Job: hold one drone motor on the tips of two converging arms. The datum is the motor axis, with x pointing outward along the craft's diagonal, in mm.

- Motor: four M3 threads on a 16 circle, at 0, 90, 180 and 270°. Its shaft is retained by an M2.5 screw on the axis, which a key should reach from below.
- Arms: their top edges lie against the underside as far out as x -6. Each has a tab 4 long, 3 thick and 3 high, centred at (-14.3, ±5.2) and converging outward at 19° to x.
- Two 6 mm posts below, M3, at (7.8, ±9.8).
- A block below, M3, at (-16, 0).
- Load: 14 N up and 0.22 N m about the axis.
- 6,000 a year; every gram at the motors counts.

I use 3 mm phenolic laminate, routed, so that the 3 mm tabs end flush with the top. If the plate alone carried the thrust back to the block's screw, the moment there would be 14 x 16 = 224 N mm. Between the screw hole, the tab slots and the edges about 8.8 mm of width is left, which gives roughly 17 MPa. That is low for this laminate.

The tab slots have 0.1 mm play and 1.6 mm corner reliefs. They hold the plate against the motor's torque without relying on screw friction.

The arms run right under the inner motor screw, so all four motor holes are countersunk from below. A 7 mm centre hole lets a key reach the shaft screw. The outline follows the fixings: 4.3 mm radii around the posts, narrowing to the heel behind the block's screw, 33.6 x 28.2 mm overall.

The part in CadQuery (millimetres):

```python
"""Motor plate."""

import math
import cadquery as cq


def sin(degrees):
    return math.sin(math.radians(degrees))


def cos(degrees):
    return math.cos(math.radians(degrees))


def tan(degrees):
    return math.tan(math.radians(degrees))


CLEAR_M3 = 3.2
SINK_M3 = 6.72
RELIEF_D = 1.6  # drilled at the inside corners of tabs and slots
PLATE_T = 3
MOTOR_R = 210 / 2
APEX, ARM_ANGLE, ARM_T = 40, 26, 3
TIP_TAB = (64.5, 68.5)
TAB_PLAY = 0.1
POST_AT = (7.8, 9.8)
CAGE_R = 4.3
CAGE_HEEL, CAGE_HEEL_R = (-18.5, 6.5), 3
WEDGE_SCREW_X = -16
MOTOR_PCD, SHAFT_CLEAR = 16, 7  # the 16 x 16 motor pattern: four M3, opposite holes 16 apart


def both_sides(half):
    return [*half, *[(x, -y) for x, y in reversed(half)]]


def turned(point, angle):
    return (point[0] * cos(angle) - point[1] * sin(angle), point[0] * sin(angle) + point[1] * cos(angle))


QUARTERS = (0, 90, 180, 270)
POSTS = both_sides([POST_AT])
MOTOR_HOLES = [turned((MOTOR_PCD / 2, 0), a) for a in QUARTERS]


def on_arm(u, depth):
    """Plan position, from the craft's centre, of a point u along an arm and depth behind its outer face."""
    return (APEX + u * sin(ARM_ANGLE) - depth * cos(ARM_ANGLE), u * cos(ARM_ANGLE) + depth * sin(ARM_ANGLE))


def in_cage(u, depth):
    """The same point, measured from the motor's axis: outward and across."""
    x, y = turned(on_arm(u, depth), -45)
    return (x - MOTOR_R, -y)


def tab_slot(start, end):
    """Corners of the slot for an arm's tab: along the arm, and behind its outer face."""
    return (start - TAB_PLAY, -TAB_PLAY), (end + TAB_PLAY, -TAB_PLAY), (end + TAB_PLAY, ARM_T + TAB_PLAY), (start - TAB_PLAY, ARM_T + TAB_PLAY)


TIP_SLOTS = [[(x, side * y) for corner in tab_slot(*TIP_TAB) for x, y in [in_cage(*corner)]] for side in (1, -1)]


def reliefs(corners, toward):
    """Centres of the relief holes: a little off each corner, toward the open side."""
    centres = []
    for corner in corners:
        way = (cq.Vector(*toward) - cq.Vector(*corner)).normalized() * 0.2
        centres.append((corner[0] + way.x, corner[1] + way.y))
    return centres


def slot_reliefs(slots):
    return [centre for slot in slots for centre in reliefs(slot, (sum(p[0] for p in slot) / 4, sum(p[1] for p in slot) / 4))]


def cage_plate():
    """Round corners about the posts and at the heel; the outer end is straight."""
    flare = math.degrees(math.atan2(POST_AT[1] + CAGE_R - CAGE_HEEL[1] - CAGE_HEEL_R, POST_AT[0] - CAGE_HEEL[0]))
    end, heel = POST_AT[0] + CAGE_R, CAGE_HEEL[0] - CAGE_HEEL_R
    corners = [(end, POST_AT[1] + CAGE_R / tan(45 - flare / 2)), (heel, CAGE_HEEL[1] + CAGE_HEEL_R * tan(45 - flare / 2))]
    return (
        cq.Workplane("XY")
        .polyline(both_sides(corners))
        .close()
        .extrude(PLATE_T)
        .edges("|Z and <X")
        .fillet(CAGE_HEEL_R)
        .edges("|Z and >X")
        .fillet(CAGE_R)
    )


plate = cage_plate()
for slot in TIP_SLOTS:
    plate = plate.cut(cq.Workplane("XY").polyline(slot).close().extrude(PLATE_T))

plate = (
    plate.faces(">Z")
    .workplane(origin=(0, 0, 0))
    .hole(SHAFT_CLEAR)
    .pushPoints(slot_reliefs(TIP_SLOTS))
    .hole(RELIEF_D)
    .pushPoints([*POSTS, (WEDGE_SCREW_X, 0)])
    .hole(CLEAR_M3)
)

result = (
    plate.faces("<Z")
    .workplane(origin=(0, 0, 0))
    .pushPoints(MOTOR_HOLES)
    .cskHole(CLEAR_M3, SINK_M3, 90)
)
```
